- Ties the two inner arms of a vehicle's scissor lift together near their fixed pivot, so that they rise as one.
- The arms are 80 × 40 tubes of S355 steel, their inner faces 540 mm apart. The tie's centre line lies 130 mm from the pivot axis, on the arms' centre line.
- The arms swing from 12.8 to 31.4 degrees above level.
- Room: with the arms at 31.4 degrees, an upright service prop stands in front of the pivot, its face 60 mm from the pivot axis. The tie must stay clear of it.
- Load: a 1000 kg payload 100 mm off the middle twists the frame by about 1 kN·m.
- 30 a year, indoors.

Twisting asks for a closed section. A 60 × 60 × 4 square tube encloses 3136 mm², so even if it took the whole 1 kN·m alone, shear would be 10⁶ / (2 × 3136 × 4) = 40 MPa. An open channel of the same weight would twist far more and let one arm lag.

The prop sets the upper limit. With the arms fully up, the tube's upper rear corner comes within 12 mm of it. An 80 mm tube in the same place would hit.

The ends are sawn square to 540 mm and butt against the arms. At 60 mm the tube leaves 10 mm of arm above and below, enough for a fillet weld all round. S355 matches the arms. There is nothing to drill or machine: a saw cut at each end makes the part.

CAD program (FreeCAD, mm):

```python
"""Inner cross tube."""

import FreeCAD as App
import Part
from FreeCAD import Vector

ARM_TUBE = (40, 80, 5)
INNER_Y = 290
CROSS_TUBE = (60, 60, 4)


def rounded_rectangle(width, height, radius):
    """Face in XY, centred on the origin."""
    x, y = width / 2, height / 2
    cx, cy = x - radius, y - radius
    up = Vector(0, 0, 1)
    edges = [
        Part.makeLine(Vector(x, -cy, 0), Vector(x, cy, 0)),
        Part.makeCircle(radius, Vector(cx, cy, 0), up, 0, 90),
        Part.makeLine(Vector(cx, y, 0), Vector(-cx, y, 0)),
        Part.makeCircle(radius, Vector(-cx, cy, 0), up, 90, 180),
        Part.makeLine(Vector(-x, cy, 0), Vector(-x, -cy, 0)),
        Part.makeCircle(radius, Vector(-cx, -cy, 0), up, 180, 270),
        Part.makeLine(Vector(-cx, -y, 0), Vector(cx, -y, 0)),
        Part.makeCircle(radius, Vector(cx, -cy, 0), up, 270, 360),
    ]
    return Part.Face(Part.Wire(edges))


def tube_section(size):
    """Hollow section to EN 10219: width, height, wall."""
    outer = rounded_rectangle(size[0], size[1], 1.5 * size[2])
    inner = rounded_rectangle(size[0] - 2 * size[2], size[1] - 2 * size[2], 0.5 * size[2])
    return outer.cut(inner).Faces[0]


size = CROSS_TUBE
length = 2 * INNER_Y - ARM_TUBE[0]

section = tube_section(size).translated(Vector(0, 0, -length / 2))
result = section.extrude(Vector(0, 0, length))
Part.show(result)
```
